- Holds the two bearings of a pot's spindle and carries the gear motor that turns it.
- Datum: spindle axis and the rear face of a 3 mm bulkhead; forward is toward the pot.
- Bulkhead: 66.3 mm hole; four M6 screws from its front, on a 40 mm radius at 45°.
- Bearings: two 25 × 52 × 15, centred 19.5 mm ahead and 25.5 mm behind. They arrive pressed on the spindle, from the rear.
- Shaft seal 30 × 47 × 7, its front 35.5 mm ahead.
- Pot hub: turns from 38.5 mm ahead.
- Gear motor: its face is 40 mm behind, with a 52 mm pilot 2.5 long and three M6 screws on a 40 mm radius, at 0°, 90° and 270°.
- Radial loads: 507 N front, 410 N rear, either way along the axis 75 N.
- Hot, greasy air; 600 a year.

Everything here must share one axis, so I give it one bore. At 52 mm it takes both bearings and also the motor's pilot at the rear, all cut in one chucking with the seal's seat.

The spindle slides in from behind until the front bearing nears a shoulder, where the bore narrows to 47 mm for the seal. A circlip groove behind the rear bearing closes the stack. I leave 0.3 mm of end float, so heat can't squeeze the bearings.

Outside, a 66 mm nose passes through the bulkhead and ends 36 mm ahead, 2.5 mm short of the hub. Behind it the body is 92 mm across, which gives both rings of M6 holes, 13 mm deep, enough metal.

The front bearing presses with only 507 / (52 × 15) = 0.65 MPa, so aluminium 6061-T6 is strong enough. It is light on a head that tilts, and turns quickly.

CAD program (FreeCAD, mm):

```python
"""Spindle housing; z runs along the spindle toward the pot, and the bulkhead's rear face is z = 16."""

import math
import FreeCAD as App
import Part
from FreeCAD import Vector

BORE_EASE = 0.015
LEAD_IN = 0.5
PITCH = {3: 0.5, 4: 0.7, 5: 0.8, 6: 1, 8: 1.25}
BULKHEAD_Z = 16
SPIN_BEARING, SPIN_SEAL = (25, 52, 15), (30, 47, 7)
FRONT_BEARING_Z = 28
BEARING_SPAN = 45
END_FLOAT = 0.3
REAR_BEARING_Z = FRONT_BEARING_Z - BEARING_SPAN
COLLAR_Z = FRONT_BEARING_Z + SPIN_BEARING[2]
SPIN_HOUSING_ZS, SPIN_HOUSING_D, SPIN_NOSE_D, SPIN_BOLT_R = (-24, 52), 92, 66, 40
TAP_DEPTH = 13  # of the M6 threads
BORE_CLIPS = {52: (55, 2, 2.15, 6.7), 62: (65, 2, 2.15, 7.3)}
EAR_R = 40
EAR_ANGLES = (0, 180, 270)
FLIP = App.Rotation(Vector(1, 0, 0), 180)


def polar(radius, angle):
    return radius * math.cos(math.radians(angle)), radius * math.sin(math.radians(angle))


SPIN_BOLTS = [polar(SPIN_BOLT_R, angle) for angle in range(45, 360, 90)]
EARS = [polar(EAR_R, angle) for angle in EAR_ANGLES]
SPIN_BOX = App.Placement(Vector(0, 0, SPIN_HOUSING_ZS[0]), FLIP * App.Rotation(Vector(0, 0, 1), 90))  # the gear motor's frame, with z to the rear


def stepped(steps, end, inside=False, edge=LEAD_IN):
    """The (r, z) line of a shaft or bore from (diameter, where it starts); corners that stand out are chamfered."""
    way, line = -1 if inside else 1, []
    for k, (d, start) in enumerate(steps):
        stop = steps[k + 1][1] if k + 1 < len(steps) else end
        first = k == 0 or way * (d - steps[k - 1][0]) > 0
        last = k + 1 == len(steps) or way * (d - steps[k + 1][0]) > 0
        line += [(d / 2 - way * edge, start), (d / 2, start + edge)] if first else [(d / 2, start)]
        line += [(d / 2, stop - edge), (d / 2 - way * edge, stop)] if last else [(d / 2, stop)]
    return line


def half_section(outside, inside=None):
    inside = inside or [(0, outside[0][1]), (0, outside[-1][1])]
    points = [Vector(r, 0, z) for r, z in outside + inside[::-1]]
    return Part.Face(Part.makePolygon(points + points[:1]))


def tapped(d, depth):
    """A blind tapped hole that goes down from z = 0, with its drilled run-out."""
    core, drilled = (d - PITCH[d]) / 2, depth + 3 * PITCH[d]
    section = half_section([(0.01, -drilled - core * math.tan(math.radians(20))), (core, -drilled), (core, -depth), (d / 2, -depth), (d / 2, 0)])
    return section.revolve(Vector(0, 0, 0), Vector(0, 0, 1), 360)


SPIN_HOUSING_OUTSIDE = stepped([(SPIN_HOUSING_D, SPIN_HOUSING_ZS[0]), (SPIN_NOSE_D, BULKHEAD_Z)], SPIN_HOUSING_ZS[1])
SPIN_SEAT = SPIN_BEARING[1] + BORE_EASE
SPIN_HOUSING_BORE = stepped([(SPIN_SEAT, SPIN_HOUSING_ZS[0]), (SPIN_SEAL[1], COLLAR_Z + END_FLOAT)], SPIN_HOUSING_ZS[1], inside=True)
SPIN_EARS = [SPIN_BOX.multVec(Vector(*at, 0)) for at in EARS]

clip = BORE_CLIPS[SPIN_BEARING[1]]
housing = half_section(SPIN_HOUSING_OUTSIDE, SPIN_HOUSING_BORE).revolve(Vector(0, 0, 0), Vector(0, 0, 1), 360)
housing = housing.cut(Part.makeCylinder(clip[0] / 2, clip[2], Vector(0, 0, REAR_BEARING_Z - clip[2])))
hole = tapped(6, TAP_DEPTH)
holes = [hole.translated(Vector(*at, BULKHEAD_Z)) for at in SPIN_BOLTS]
holes += [hole.transformed(App.Placement(at, FLIP).toMatrix()) for at in SPIN_EARS]
housing = housing.cut(holes)

result = housing
Part.show(result)
```
